- Upper flange of a hollow arm that holds one steered wheel of a shunter; welded in.
- Datum: the steering axis; y points away from the frame.
- Frame wall at y -463.6 mm. Steering housing: 210 mm diameter, round the datum.
- Two webs below, 12.7 mm thick, inner faces at x ±41. The frame's side is at x +59.5.
- On top: a junction box at y -260, open underneath over 68 × 104 mm, with M6 screws at y -166 and -354. Cables of 20 and 16 mm rise into it, the larger 18 mm off centre, away from the drive motor.
- An M20 lashing eye at y -424.
- The drive motor swings past the -x edge: between y -290 and -200, stay within 54 mm of the middle. On half of the arms it passes the other edge.
- Load: up to 100 kN of push or pull along y.
- 120 a year.

Half the arms are mirror images, but a flat plate can be turned over. So I draw one shape with plain outlines and leave every thread until the frame is welded.

It is plasma-cut from 25.4 mm S355, 119 mm wide, with its end hollowed to a radius of 105.1 mm for the housing. On the motor's side the edge steps back 5.8 mm, flush with the web, and returns over 30 mm ramps. Cutting the whole edge back would lose weld width where nothing passes.

The cable way is a slot of 100 × 64 mm. It stays inside the webs, and the larger cable clears its edge by 4 mm. Here the plate is weakest: (119 - 5.8 - 64) × 25.4 = 1,250 mm², so 100 kN makes 80 MPa. The thickness also gives the lashing eye 25 mm of thread.

CAD program (CadQuery, mm):

```python
"""Arm top. Two of the four lie turned over, so that the relief is inboard on each arm.

The sketch is laid out from the steering axis, but the finished piece has its origin at the frame wall, at y = -463.6.
"""

import cadquery as cq

T13 = 12.7
T25 = 25.4
KING_X, KING_Y = 1505 / 2, 1125  # steering axes, over the rail heads
HALF_WIDTH = 812
WALL_IN = 636
WALL_OUT = WALL_IN + T25
ARM_W = 2 * (HALF_WIDTH - KING_X)
ARM_ROOT = WALL_OUT - KING_Y
WEB_IN = 41
RELIEF_Y, RELIEF_RAMP = (-290, -200), 30  # the drive motor swings in beside the inboard web here
EYE_Y = -424
BOX_Y = -260
BOX_SCREWS = 188
HOUSING_D = 210


def datum(x, y):
    """A plane for drawing in the machine's own figures, with the piece's origin at (x, y)."""
    return cq.Workplane("XY", origin=(-x, -y, 0))


def arm_relief(start):
    """The strip that takes the arm's edge at -x back to its web, from that y until past the drive motor. The web is bevelled there for its weld."""
    edge, web = -ARM_W / 2, -WEB_IN - T13
    return [(edge, start - RELIEF_RAMP), (web, start), (web, RELIEF_Y[1]), (edge, RELIEF_Y[1] + RELIEF_RAMP)]


top = (
    datum(0, ARM_ROOT)
    .moveTo(0, ARM_ROOT / 2)
    .rect(ARM_W, -ARM_ROOT)
    .extrude(T25)
    .polyline(arm_relief(RELIEF_Y[0]))
    .close()
    .cutBlind(T25)
    .moveTo(0, 0)
    .circle(HOUSING_D / 2 + 0.1)
    .cutBlind(T25)
    .moveTo(0, EYE_Y)
    .circle(20 / 2)
    .moveTo(0, BOX_Y)
    .slot2D(100, 64, 90)  # harness
    .pushPoints([(0, BOX_Y - BOX_SCREWS / 2), (0, BOX_Y + BOX_SCREWS / 2)])
    .circle(6 / 2)
    .cutBlind(T25)
)

result = top
```
